This part ties a mapping camera to the plate it stands on inside a drone. The camera's rear face is upright and 94 mm wide, with a 1/4-20 tripod socket 5.5 mm deep on its centreline, 28 mm above the plate. A signal connector leaves the same face 37 mm to one side and 44 mm up, and must stay free. The plate has two M3 nuts, 20 mm each side of the centreline and 14 mm behind the face, and ends 27 mm behind it. The payload may reach 1 kg, and a 3 g jolt then pushes with 30 N along the tripod screw. Yearly need: 200.

One screw into an upright face and two into a flat plate call for a simple angle. It is laser-cut from 2 mm aluminium 5052-H32, which bends without cracking, and folded once to a 2 mm inside radius.

The weakest section is the foot at its two screw holes, 27 mm below the jolt: 30 x 27 = 810 N mm on (56 - 6.8) x 2² / 6 = 33 mm³, or 25 MPa. That is far below yield, so the bracket needs no gusset.

The upright leg is 56 mm wide and 40 mm high. It backs the head of a thumb screw and stays inside and below the signal connector. The foot is 22 mm long, which leaves 5 mm of plate behind it.

The tripod hole is 6.6 mm for the 6.35 mm screw, and the foot's holes are 3.4 mm. With a 2 mm leg, a 6.5 mm screw reaches 4.5 mm into the socket and cannot bottom.

CAD program (CadQuery, mm):

```python
"""Camera bracket."""

import cadquery as cq

M3_CLEAR = 3.4
TRIPOD_Z = 28
BRACKET_W, BRACKET_H, BRACKET_FOOT, BRACKET_T, BRACKET_R = 56, 40, 22, 2, 2
BRACKET_HOLES = [(-20, 14), (20, 14)]

TRIPOD_CLEAR = 6.6

t = BRACKET_T
angle = (
    cq.Workplane("YZ")
    .polyline([(0, 0), (BRACKET_FOOT, 0), (BRACKET_FOOT, t), (t, t), (t, BRACKET_H), (0, BRACKET_H)])
    .close()
    .extrude(BRACKET_W / 2, both=True)
    .edges(cq.selectors.NearestToPointSelector((0, t, t)))
    .fillet(BRACKET_R)
    .edges(cq.selectors.NearestToPointSelector((0, 0, 0)))
    .fillet(BRACKET_R + t)
)
holes = cq.Workplane("XY").pushPoints(BRACKET_HOLES).circle(M3_CLEAR / 2).extrude(t)
tripod_hole = cq.Workplane("XZ").center(0, TRIPOD_Z).circle(TRIPOD_CLEAR / 2).extrude(-t)

result = angle.cut(holes).cut(tripod_hole)
```
